Purged ink must not creep back round the tip of a print engine into the electronics behind it. The tip, 6.5 x 23.5 mm with 1 mm corners, stands out from a flat shoulder of 20 x 28 mm with 4 mm corners; 2.1 mm ahead of the shoulder is the flat rear of a guard, with an 8 x 25 mm slot for the tip, in a pocket of 22 x 30 mm. The ink is oil-based, the engine runs at 55 °C and must not be pushed out of line, and the yearly need is 200.

Oil-based ink at 55 °C rules out ordinary foam, so I choose closed-cell FKM sponge, which neither soaks up the ink nor swells much in it. Solid rubber would seal too, but it would press hard on an engine that has to stay in line.

The sheet is 3 mm thick for a 2.1 mm gap, a squeeze of 30 per cent. The outline matches the shoulder, 20 x 28 mm, and leaves 1 mm all round in the guard's pocket, where the sponge can spread. The opening is the size of the tip, so it closes against the tip's sides as well.

At the long sides the ring bears on 6 mm of guard. At the ends of the slot it has only 1.5 mm, and that is where I would look first for a leak. Such a flat ring is die-cut in one stroke.

The model, in CadQuery:

```python
"""Nozzle seal."""

import cadquery as cq

ENGINE_BODY = (20, 28, 4)
ENGINE_TIP = (6.5, 23.5, 1)
NOZZLE_SEAL_T = 3


def slab(width, height, radius, thickness):
    return (
        cq.Workplane("XY")
        .rect(width, height)
        .extrude(thickness)
        .edges("|Z")
        .fillet(radius)
    )


result = slab(*ENGINE_BODY, NOZZLE_SEAL_T).cut(slab(*ENGINE_TIP, NOZZLE_SEAL_T))
```
